Design the shaft of a 750 W servo motor, turning at 3,000 rpm. Positions run rearward from the mounting face, in mm.

- Output end: 19 h6, out to −35, for a coupling or pulley; key 6 × 6 × 25 centred at −20, 15.5 from its seat to the far side of the shaft; M6 thread in the end, 20 deep.
- Rubber seal lip on the 19 diameter, near 0.7.
- Front bearing: bore 20, from 4.5 to 16.5, pushed rearward by a 100 N spring.
- Rotor core with its end rings: bore 22, from 17.5 to 58.5, pressed on.
- Rear bearing: bore 15, from 68 to 79, held both ways, with a DIN 471 15 × 1 circlip behind.
- Sensor hub: bore 8, from 82 to 89.
- Loads: 7.17 N m peak, 390 N radial at −17.5, 150 N axial.
- Volume: 20,000 a year.

The bearings sit 63 mm apart, with the load 28 mm ahead of the front one. Bending there is 390 × 28 = 10.9 N m, or 14 MPa on 20 mm. C45 has plenty in hand, and it can be induction-hardened where the seal lip runs.

I turn the shaft from bar, mill the keyway, then grind the seats between centres cut in both ends. Diameters fall from a 25 mm collar toward each end, so every part slides on from its own side. The collar is 1 mm thick and stops the front bearing on one face and the rotor on the other.

The core seat is 22.06 mm for a press fit and the journals are 0.01 mm over size. Behind the core a 19 mm neck leaves a 2 mm shoulder for the rear bearing. Reliefs 1.3 mm wide let the wheel run out at both bearing shoulders. The tail is 7.98 mm, so the sensor hub slips on.

The part in OpenSCAD (millimetres):

```openscad
// Shaft. Origin in the plane of the mounting face.

$fn = 96;
eps = 0.01;

LEAD_IN = 0.5;
FRONT_BORE = 20;
FRONT_W = 12;
FRONT_Z = 4.5;
REAR_BORE = 15;
REAR_W = 11;
REAR_Z = 68;
RETAINER_Z = REAR_Z + REAR_W;
SHEET = 0.5;
SHEETS = 78;
STACK_Z = 18.5;
STACK = SHEET * SHEETS;
STACK_END = STACK_Z + STACK;
CORE_BORE = 22;
BALANCE_T = 1;
SHAFT_D = 19;
SHAFT_OUT = 35;
KEY_W = 6;
KEY_L = 25;
KEY_Z = -20;
KEY_FLOOR = 6;
KEY_FIT = 0.03;
END_THREAD = 20;
END_DRILL = 24;
CENTRE_HOLE = 3;
END_CONE_D = 9.6;
END_RELIEF_D = 6.4;
END_RELIEF_L = 5;
COLLAR_D = 25;
NECK_D = 19;
TAIL_D = 8;
JOURNAL_Z = 3;
COLLAR_Z = FRONT_Z + FRONT_W;
CORE_Z = STACK_Z - BALANCE_T;
NECK_Z = STACK_END + 3;
TAIL_Z = 81.5;
TAIL_END = 89;
JOURNAL_FIT = 0.01;
CORE_FIT = 0.06;
TAIL_PLAY = 0.02;
RELIEF_W = 1.3;
RELIEF_DEPTH = 0.25;
CLIP_GROOVE_D = 14.3;
CLIP_GROOVE_W = 1.1;

function slope(length, angle) = length * tan(angle);

// The (radius, z) outline of a tapped or reamed hole down from z = 0,
// with its countersink and the drill's point.
module blind_hole(d, drill_d, depth, drill_depth, point = 118) {
    core = drill_d / 2;
    polygon([
        [0, eps], [d / 2 + 0.2, eps], [d / 2 + 0.2, 0], [d / 2, -0.2],
        [d / 2, -depth], [core, -depth], [core, -drill_depth],
        [0, -drill_depth - slope(core, 90 - point / 2)]
    ]);
}

// A 60 degree centre with its relief, up from z = 0.
module end_centre() {
    cone = END_CONE_D / 2;
    relief = END_RELIEF_D / 2;
    polygon([
        [0, -eps], [cone, -eps], [cone, 0],
        [relief, slope(cone - relief, 60)], [relief, END_RELIEF_L],
        [0, END_RELIEF_L + slope(relief, 31)]
    ]);
}

module groove(radius, z, width) {
    translate([radius, z]) square([1, width]);
}

out = SHAFT_D / 2;
front = (FRONT_BORE + JOURNAL_FIT) / 2;
collar = COLLAR_D / 2;
core = (CORE_BORE + CORE_FIT) / 2;
neck = NECK_D / 2;
rear = (REAR_BORE + JOURNAL_FIT) / 2;
tail = (TAIL_D - TAIL_PLAY) / 2;

module half_section() {
    difference() {
        polygon([
            [0, -SHAFT_OUT], [out - LEAD_IN, -SHAFT_OUT], [out, LEAD_IN - SHAFT_OUT],
            [out, JOURNAL_Z], [front, JOURNAL_Z + 1], [front, COLLAR_Z],
            [collar, COLLAR_Z], [collar, CORE_Z], [core, CORE_Z],
            [core, NECK_Z - 1], [core - LEAD_IN, NECK_Z], [neck, NECK_Z], [neck, REAR_Z],
            [rear, REAR_Z], [rear, TAIL_Z - LEAD_IN], [rear - LEAD_IN, TAIL_Z],
            [tail, TAIL_Z], [tail, TAIL_END - LEAD_IN], [tail - LEAD_IN, TAIL_END],
            [0, TAIL_END]
        ]);

        // grinding reliefs and the circlip's groove
        groove(FRONT_BORE / 2 - RELIEF_DEPTH, COLLAR_Z - RELIEF_W, RELIEF_W);
        groove(REAR_BORE / 2 - RELIEF_DEPTH, REAR_Z, RELIEF_W);
        groove(CLIP_GROOVE_D / 2, RETAINER_Z, CLIP_GROOVE_W);

        // centre thread, and a 60 degree centre at each end to grind between
        translate([0, -SHAFT_OUT]) {
            mirror([0, 1]) blind_hole(6, 5, END_THREAD, END_DRILL);
            end_centre();
        }
        translate([0, TAIL_END])
            polygon([
                [0, -slope(CENTRE_HOLE / 2, 60)], [CENTRE_HOLE / 2, 0],
                [CENTRE_HOLE / 2, eps], [0, eps]
            ]);
    }
}

module keyway() {
    width = KEY_W - KEY_FIT;
    translate([0, KEY_FLOOR, KEY_Z])
        rotate([-90, 0, 0])
            linear_extrude(KEY_W)
                hull()
                    for (side = [-1, 1])
                        translate([0, side * (KEY_L - width) / 2]) circle(d = width);
}

difference() {
    rotate_extrude() half_section();
    keyway();
}
```
